- Interrupts a slotted photo sensor once per turn of a 60 mm indexing table, to mark its home position.
- Datum: table axis; z = 0 on the platform's mounting face; the sensor stands toward +y.
- Seat on the table's rim: a flat at y 29, 15.4 mm wide, from z 23.25 to 35. Two M2.5 threads at x ±4, z 30.75.
- Sensor: slot from z 21.5 to 26.5, open toward the table, y 40 to 47, 5.6 mm wide.
- Sensor screws: heads up to z 22.2 at x ±6.5, y 46.
- Fixtures lie on the table at z 35, so stay below that.
- Up to 200 rpm, indoors, no load but its own weight. 1,200 a year.

A light blade that stands out from a vertical flat is an angle: one piece of 1.5 mm stainless 304, laser cut and bent once. It needs no paint.

The upright leg is 14 mm wide and 10.5 high, so it fits the flat and ends at z 33.75, under the fixtures. Two 2.9 mm holes take the M2.5 screws.

The blade lies at z 23.25 to 24.75, in the middle of the slot, with 1.75 mm free above and below. It passes 1 mm over the sensor's screw heads. It reaches y 44.5, which is 4.5 mm into the slot and 2.5 mm short of its end.

From 14 mm at the root it tapers to 6 mm at the tip, which keeps the signal short while the root stays stiff. The tip's corners are rounded to 1 mm, since it sweeps past people's fingers.

CAD program (CadQuery, mm):

```python
"""Home flag.

The origin is the bend's outer corner, taken as square: x 0, y 29, z 23.25 from the brief's datum. The axes run the same way.
"""

import math
import cadquery as cq

CLEARANCE = {2.5: 2.9, 3: 3.4}
FLAG_REACH = 15.5
FLAG_T = 1.5
FLAG_W, FLAG_H, FLAG_TIP_W, FLAG_TIP_R, FLAG_ROOT = 14, 10.5, 6, 1, 5
FLAG_SCREW_PITCH, FLAG_SCREW_H = 8, 7.5  # M2.5
FLAG_SCREW_X = (-FLAG_SCREW_PITCH / 2, FLAG_SCREW_PITCH / 2)


def angle_section(along, up, t):
    """A sheet bent square, seen along x: its outer corner at the origin, one leg along y and one up z."""
    way = math.copysign(1, along)
    return (
        cq.Workplane("YZ")
        .moveTo(way * 2 * t, 0)
        .lineTo(along, 0)
        .lineTo(along, t)
        .lineTo(way * 2 * t, t)
        .tangentArcPoint((way * t, 2 * t), relative=False)
        .lineTo(way * t, up)
        .lineTo(0, up)
        .lineTo(0, 2 * t)
        .tangentArcPoint((way * 2 * t, 0), relative=False)
        .close()
    )


blade = (
    cq.Workplane("XY")
    .polyline([
        (FLAG_W / 2, FLAG_ROOT),
        (FLAG_TIP_W / 2, FLAG_REACH),
        (-FLAG_TIP_W / 2, FLAG_REACH),
        (-FLAG_W / 2, FLAG_ROOT),
    ])
    .close()
    .extrude(FLAG_T)
    .faces(">Y")
    .edges("|Z")
    .fillet(FLAG_TIP_R)
)

screw_holes = (
    cq.Workplane("XZ")
    .pushPoints([(x, FLAG_SCREW_H) for x in FLAG_SCREW_X])
    .circle(CLEARANCE[2.5] / 2)
    .extrude(-FLAG_T)
)

flag = (
    angle_section(FLAG_ROOT, FLAG_H, FLAG_T)
    .extrude(FLAG_W / 2, both=True)
    .union(blade)
    .cut(screw_holes)
)

result = flag
```
